A robot's climbing flipper has a belt wheel at its tip, held in a fork that slides to tension the belt; this part is either side of that fork. The flipper's two plates, 1.9 mm thick, stand 34 mm apart, and the 22 mm wide wheel turns midway between them on a 12 mm axle with M5 threads in its ends. Measured from the axle, each plate has four slots for M4 screws, 65 mm out in a cross, with 2 mm of travel each way along the flipper.

A 10 mm square tie with M4 threads in its ends joins the two sides 98 mm towards the flipper's root, where a jack screw pushes it. The belt's tooth tips run at 73 mm radius round the axle. Each side carries 200 N of belt pull and 125 N across it; eight are made a year.

Between wheel and flipper plate there are 6 mm. A 4.76 mm plate of 6061 fits there, leaves 1.2 mm for a washer beside the wheel, and is thick enough to tap. It is cut by laser, drilled in a jig and tumbled.

Four arms, 10 mm wide, form a cross; three of them end 70 mm from the axle, 3 mm inside the tooth tips. Each of the four has an M4 thread at 65 mm, so the screws go in from outside the flipper and can be loosened there to shift the fork.

The fourth arm runs on between the belt's two runs to the tie at 98 mm. The jack's push loads it most beside the M4 thread, with 200 / ((10 − 4) × 4.76) = 7 MPa. The holes for the axle's M5 and the tie's M4 screws are countersunk from the outer face, because that face must slide flat on the flipper plate.

CAD program (CadQuery, mm):

```python
"""Tip carrier."""

import cadquery as cq

PLATE = 4.76
CLEAR = {2.5: 2.9, 3: 3.4, 4: 4.5, 5: 5.5, 6: 6.6}  # ISO 273

CARRIER_SCREWS = 130
TIE_REACH = 98
OUT = (1, 0, 0)
DOWN = (0, 0, -1)


def sink(part, x, size):
    """A hole for an ISO 10642 head."""
    underside = cq.Workplane(cq.Plane((x, 0, 0), OUT, DOWN))
    return part.copyWorkplane(underside).cskHole(CLEAR[size], 2.24 * size, 90)


def make_tip_carrier():
    """A side of the tip wheel's fork; its face at z = 0 lies on a flipper plate."""
    part = cq.Workplane("XY").circle(12).extrude(PLATE)
    for turn in (0, 90):
        part = part.union(cq.Workplane("XY").slot2D(CARRIER_SCREWS + 10, 10, turn).extrude(PLATE))
    part = part.union(cq.Workplane("XY").center(TIE_REACH / 2, 0).rect(TIE_REACH, 10).extrude(PLATE))
    part = part.union(cq.Workplane("XY").center(TIE_REACH, 0).circle(6.5).extrude(PLATE))
    part = sink(part, 0, 5)
    part = sink(part, TIE_REACH, 4)
    return (
        part.copyWorkplane(cq.Workplane("XY", origin=(0, 0, PLATE)))
        .polarArray(CARRIER_SCREWS / 2, 0, 360, 4)
        .hole(4)
    )


result = make_tip_carrier()
```
